An encoder cable ends in a round panel inlet, which has to hang under the edge of a moving carriage and point along the travel.

Datum, on the carriage's end face: x outward from the base's side face, z up from the carriage's underside.
- Carriage: its end face runs from x = 2 to 14.5 at this edge and rises to z = 42. M4 threads at x = 8.25, z = 5 and 17.
- Inlet: centre at x = 14.5, z = −16. It has an M16 neck 8 mm long, put through from behind, a 19 mm hexagon at the back and a 3 mm nut in front.
- A second connector, 22 mm in diameter, stands at x = 28, z = 10.5 and must stay free.
- The base's side face passes at x = 0 without contact.
- Pushing the plug in loads the inlet with 100 N along the travel. Nothing may bend for good.
- Clean indoor air, wiped with isopropanol.
- Yearly need: 400.

The plug's push sets the thickness. It acts 16 mm below the carriage's edge: 100 × 16 = 1,600 N·mm. The plate is about 14 mm wide there. In 3.04 mm stainless the stress is 1,600 / (14 × 3.04² / 6) = 74 MPa. Half that thickness would see about 300 MPa and bend.

Everything lies in one plane, so a flat laser-cut plate is enough and no bend is needed. Two 4.5 mm holes take the M4 screws, and a 16.2 mm hole takes the inlet's neck. Plate and nut use 6 mm of the 8 mm neck.

The outline follows the neighbours. Beside the upper connector the plate stays within x = 14.5, 2.5 mm clear of it. Below, it slopes out to x = 26.5 to surround the inlet. Its inner edge at x = 2.5 clears the base. Corners are rounded to 4 mm, because hands reach here to plug in the cable.

The model, in build123d:

```python
"""Socket bracket.

x counts from the carriage's middle and outward is negative: the brief's x = 0 lies at x = -70.5.
The brief's z is y here. The face at z = SOCKET_SHEET lies on the carriage.
"""

from build123d import *

CLEAR = {3: 3.4, 4: 4.5, 5: 5.5, 6: 6.6, 8: 9}
CARRIAGE_W = 170
WING_T = 12.5
WING_X = (CARRIAGE_W - WING_T) / 2
SOCKET_SCREWS = [(-WING_X, 5), (-WING_X, 17)]
UP = (0, 0, 0)
TOP = (Align.CENTER, Align.CENTER, Align.MAX)
SOCKET_X = -85
SOCKET_Z = -16
SOCKET_SHEET = 3.04
SOCKET_THREAD = 16
SOCKET_OUTLINE = [(-73, 22), (-85, 22), (-85, 2), (-97, -7), (-97, -28), (-73, -28)]


def drill(places, way, d, depth):
    with Locations(*[Location(p, way) for p in places]):
        Cylinder(d / 2, depth, align=TOP, mode=Mode.SUBTRACT)


def at_height(points, z):
    return [(x, y, z) for x, y in points]


with BuildPart() as bracket:
    with BuildSketch():
        Polygon(*SOCKET_OUTLINE, align=None)
        fillet(vertices(), 4)
    extrude(amount=SOCKET_SHEET)
    drill(at_height(SOCKET_SCREWS, SOCKET_SHEET), UP, CLEAR[4], SOCKET_SHEET)
    drill([(SOCKET_X, SOCKET_Z, SOCKET_SHEET)], UP, SOCKET_THREAD + 0.2, SOCKET_SHEET)

result = bracket.part
```
